On top of a motor's rear shield is an opening through which a brake is plugged in. A lid must close it and give the spare lead somewhere to lie. Datum: the lid's joint face, at its centre.

- Pad below: 40 mm across the motor and 24 along it, with a gasket squeezed to 0.4 mm. The gasket's corners are cut away round the screws. The opening is 20 x 16 mm.
- Four M3 threads, 33 mm apart across and 17.4 along, 7 mm deep.
- Two 1.4 mm leads loop up to 5.7 mm above the joint, within 6 mm of the centre along the motor; their slack needs room too.
- Coolant splash, IP67.
- 12,000 lids a year.

The leads need height only in the middle, so the lid is a plate with a dome, die-cast in A380. The dome is 26 x 19.5 mm and 12 mm high. Its walls are about 2 mm thick, which leaves 10 mm inside: the loop takes 5.7 and the rest holds the slack.

The plate covers the whole pad and is 4.5 mm thick, so that it presses the gasket midway between the screws as well as beside them. The dome's corners are rounded to 6.5 mm, which keeps them nearly 5 mm from the screw centres and leaves room for the heads.

The walls lean 2° outside and 3° inside, so the lid leaves a plain two-part die. After casting, only the underside is faced and four 3.4 mm holes are drilled.

CAD program (FreeCAD, mm):

```python
"""Lead lid."""

import math

import FreeCAD as App
import Part
from FreeCAD import Vector

STOCK = 0.5
DRAFT_IN = 3
CLEAR = {3: 3.4, 4: 4.5, 6: 6.6}
LID_W, LID_L, LID_T, LID_CORNER = 40, 24, 4.5, 1.5
DOME_W, DOME_L, DOME_H, DOME_CORNER, DOME_WALL = 26, 19.5, 12, 6.5, 2
LID_SCREWS = (33, 17.4)


def corners(across, along):
    return [(sx * across / 2, sy * along / 2) for sx, sy in ((-1, -1), (1, -1), (1, 1), (-1, 1))]


def rounded_rectangle(width, length, radius, z):
    x, y = width / 2, length / 2
    cx, cy = x - radius, y - radius
    up = Vector(0, 0, 1)
    return Part.Wire([
        Part.makeCircle(radius, Vector(cx, cy, z), up, 0, 90),
        Part.makeLine(Vector(cx, y, z), Vector(-cx, y, z)),
        Part.makeCircle(radius, Vector(-cx, cy, z), up, 90, 180),
        Part.makeLine(Vector(-x, cy, z), Vector(-x, -cy, z)),
        Part.makeCircle(radius, Vector(-cx, -cy, z), up, 180, 270),
        Part.makeLine(Vector(-cx, -y, z), Vector(cx, -y, z)),
        Part.makeCircle(radius, Vector(cx, -cy, z), up, 270, 360),
        Part.makeLine(Vector(x, -cy, z), Vector(x, cy, z)),
    ])


def tapered_block(width, length, radius, z, height, taper):
    """Rounded block that narrows upwards by the taper angle on every side."""
    inset = height * math.tan(math.radians(taper))
    bottom = rounded_rectangle(width, length, radius, z)
    top = rounded_rectangle(width - 2 * inset, length - 2 * inset, radius - inset, z + height)
    return Part.makeLoft([bottom, top], True, True)


def edges_at(shape, z):
    return [e for e in shape.Edges if abs(e.CenterOfMass.z - z) < 0.01]


def lid_room(stock=STOCK):
    room = tapered_block(
        DOME_W - 2 * DOME_WALL + 0.6,
        DOME_L - 2 * DOME_WALL + 0.6,
        DOME_CORNER - DOME_WALL + 0.5,
        -stock,
        DOME_H - DOME_WALL + stock,
        DRAFT_IN,
    )
    return room.makeFillet(1, edges_at(room, DOME_H - DOME_WALL))


def lid_casting(stock=STOCK):
    """The lead lid as it leaves the die, which parts at the underside."""
    plate = tapered_block(LID_W, LID_L, LID_CORNER, -stock, LID_T + stock, 2)
    dome = tapered_block(DOME_W, DOME_L, DOME_CORNER, LID_T, DOME_H - LID_T, 2)
    casting = plate.fuse(dome).removeSplitter()
    casting = casting.makeFillet(1, edges_at(casting, DOME_H))
    # the foot of the dome, without the outer rim of the plate
    foot = [
        e for e in edges_at(casting, LID_T)
        if abs(e.CenterOfMass.x) < DOME_W / 2 + 0.1 and abs(e.CenterOfMass.y) < DOME_L / 2 + 0.1
    ]
    casting = casting.makeFillet(0.6, foot)
    return casting.cut(lid_room(stock))


lid = lid_casting()
below = Part.makeBox(LID_W + 2, LID_L + 2, 5, Vector(-LID_W / 2 - 1, -LID_L / 2 - 1, -5))
lid = lid.cut(below)
holes = [
    Part.makeCylinder(CLEAR[3] / 2, LID_T + 2, Vector(x, y, -1))
    for x, y in corners(*LID_SCREWS)
]
lid = lid.cut(holes)

result = lid
Part.show(result)
```
